A gripper needs an oval piston that air at 6.5 bar drives both ways over 34.64 mm and six springs push down. With its underside as datum when down, the cylinder is 130 x 115 mm with 32 mm corners above Z 53, tapered for the first 3 mm; below that lies a pocket of 127 x 112 mm with a flat floor, a 3 mm root radius and air that must get underneath. The springs, 36 mm outside and 98 mm long when the piston is down, hang from Z 101.5 at (±42, 0) and (±24, ±34.5), and press with up to 585 N each. A 29.93 mm rod ends at Z 19, held by an M16 hexagon screw and two 3 mm dowels at X ±11.25. Its 42 mm bearing boss reaches down to Z 67, and the roof, at Z 99.5, is the upper stop. The piston lands on the floor with 10.8 kN. Magnetic switches outside both long sides must sense it. Yearly need: 300.

Only the cylinder above Z 53 can seal, yet the springs need room far below it. So the piston is a pot: a 10 mm flange on top carries the quad ring, above the bore's taper, and a skirt of 125 x 110 mm hangs into the pocket.

It is milled from 7075 plate in two set-ups and hard anodised. The flange has 0.35 mm of gap all round. Spring pockets of 37.5 mm reach down to 3.5 mm from the underside and guide the springs without pins. The price is thin walls, 1.3 mm behind the seal groove.

A 43 mm recess down to Z 31 swallows the bearing boss at full stroke with 1.4 mm to spare. The rod sits in a 30 mm bore with its own seal groove.

An 80 mm hub, 1 mm high, takes the landing and keeps the skirt off the floor, so air gets underneath. Two raised pads hold four magnets near the long sides and meet the roof.

The part in CadQuery (millimetres):

```python
"""Piston."""

from math import radians, tan
import cadquery as cq

LEAD_IN = 0.5
SMALL_LEAD_IN = 0.3
CLEAR = {3: 3.4, 5: 5.5, 8: 9, 12: 13.5, 16: 17.5}  # ISO 273, medium
DOWEL_TIGHT = 2.98
JAW_STROKE = 20
WEDGE_ANGLE = 30  # from the piston's axis
PISTON_STROKE = JAW_STROKE / tan(radians(WEDGE_ANGLE))
BORE_L, BORE_W, BORE_R = 130, 115, 32
ROOF_Z = 56.5
ROD_BORE = 30
ROD_GROOVE_D = 35
ROD_GROOVE_W = 3.8
SPRING_SEAT_D = 37.5
BASE_H = 50
FLOOR_T = 7
PISTON_H, FLANGE_T, PISTON_GAP, SKIRT_INSET = 63.5, 10, 0.35, 2.5
QUAD_GROOVE_W, QUAD_GROOVE_INSET, QUAD_GROOVE_Z = 4.4, 2.95, 58.7  # inset from the bore for 16% squeeze
HUB_RECESS_D, HUB_RECESS_Z = 43, 31  # takes the rod bearing when the jaws are open
ROD_SEAT_Z, HUB_GROOVE_Z = 19, 26  # the rod's end is piloted and sealed in the hub
DOWEL_X = 11.25
PISTON_SCREW_ROOM, PISTON_SCREW_SEAT = 35, 10.5  # takes a 24 mm socket
SPRING_FLOOR_Z = 3.5
STOP_HUB_D, STOP_HUB_H = 80, 1  # stops on the floor near its walls and lets the air under the skirt
SPRING_END_X, SPRING_SIDE_X, SPRING_SIDE_Y = 42, 24, 34.5
MAGNET_X = 4
MAGNET_Y = 50
MAGNET_HOLE_D, MAGNET_HOLE_DEPTH, PAD_W = 6.1, 6.3, 9
PAD_TOP = BASE_H + ROOF_Z - FLOOR_T - PISTON_STROKE  # the magnets' pads stop on the roof


def corners(x, y):
    return [(x, y), (-x, y), (-x, -y), (x, -y)]


def pair(x, y):
    return [(x, y), (-x, y)]


SPRINGS = pair(SPRING_END_X, 0) + corners(SPRING_SIDE_X, SPRING_SIDE_Y)
MAGNETS = corners(MAGNET_X, MAGNET_Y)
DOWELS = pair(DOWEL_X, 0)


def hole(*steps, lead=0.0):
    """A stepped hole down from the origin: (diameter, depth) for each step, a lead-in at its mouth."""
    outline, top = [(0, 0), (steps[0][0] / 2 + lead, 0)], lead
    for d, depth in steps:
        if top > 0:
            outline.append((d / 2, -top))
        outline.append((d / 2, -depth))
        top = depth
    outline.append((0, -top))
    return cq.Workplane("XZ").polyline(outline).close().revolve(360, (0, 0, 0), (0, 1, 0))


def sink(part, cutter, points, z):
    """Takes the hole out of the part at each point, down from height z."""
    cutters = (
        cq.Workplane("XY", origin=(0, 0, z))
        .pushPoints(points)
        .eachpoint(lambda loc: cutter.val().moved(loc))
    )
    return part.cut(cutters)


def oval(z, height, grow=0.0):
    """A block with the cylinder's outline, grown all round."""
    return (
        cq.Workplane("XY", origin=(0, 0, z))
        .rect(BORE_L + 2 * grow, BORE_W + 2 * grow)
        .extrude(height)
        .edges("|Z")
        .fillet(BORE_R + grow)
    )


# Sealing flange on a deep skirt
skirt = oval(STOP_HUB_H, PISTON_H - FLANGE_T - STOP_HUB_H, -SKIRT_INSET).faces("<Z").edges().chamfer(LEAD_IN)
flange = oval(PISTON_H - FLANGE_T, FLANGE_T, -PISTON_GAP).faces(">Z").edges().chamfer(LEAD_IN)
stop_hub = cq.Workplane("XY").circle(STOP_HUB_D / 2).extrude(STOP_HUB_H)
groove_z = QUAD_GROOVE_Z - QUAD_GROOVE_W / 2
quad_groove = oval(groove_z, QUAD_GROOVE_W).cut(oval(groove_z, QUAD_GROOVE_W, -QUAD_GROOVE_INSET))
piston = skirt.union(flange).union(stop_hub).cut(quad_groove)

# Spring pockets, the rod's seat with its seal groove and dowel holes, and the screw's counterbore
piston = sink(piston, hole((SPRING_SEAT_D, PISTON_H - SPRING_FLOOR_Z), lead=LEAD_IN), SPRINGS, PISTON_H)
piston = sink(piston, hole((HUB_RECESS_D, PISTON_H - HUB_RECESS_Z), lead=LEAD_IN), [(0, 0)], PISTON_H)
piston = sink(piston, hole((ROD_BORE, HUB_RECESS_Z - ROD_SEAT_Z), lead=LEAD_IN), [(0, 0)], HUB_RECESS_Z)
piston = piston.cut(
    cq.Workplane("XY", origin=(0, 0, HUB_GROOVE_Z - ROD_GROOVE_W / 2))
    .circle(ROD_GROOVE_D / 2)
    .extrude(ROD_GROOVE_W)
)
piston = sink(piston, hole((DOWEL_TIGHT, ROD_SEAT_Z)), DOWELS, ROD_SEAT_Z)
screw_hole = hole((PISTON_SCREW_ROOM, PISTON_SCREW_SEAT), (CLEAR[16], ROD_SEAT_Z), lead=LEAD_IN)
piston = piston.cut(screw_hole.rotate((0, 0, 0), (1, 0, 0), 180))

# Two pads, each with two magnets
pads = (
    cq.Workplane("XY", origin=(0, 0, PISTON_H))
    .pushPoints([(0, -MAGNET_Y), (0, MAGNET_Y)])
    .slot2D(2 * MAGNET_X + PAD_W, PAD_W)
    .extrude(PAD_TOP - PISTON_H)
)
piston = piston.union(pads)
piston = sink(piston, hole((MAGNET_HOLE_D, MAGNET_HOLE_DEPTH), lead=SMALL_LEAD_IN), MAGNETS, PAD_TOP)

result = piston
```
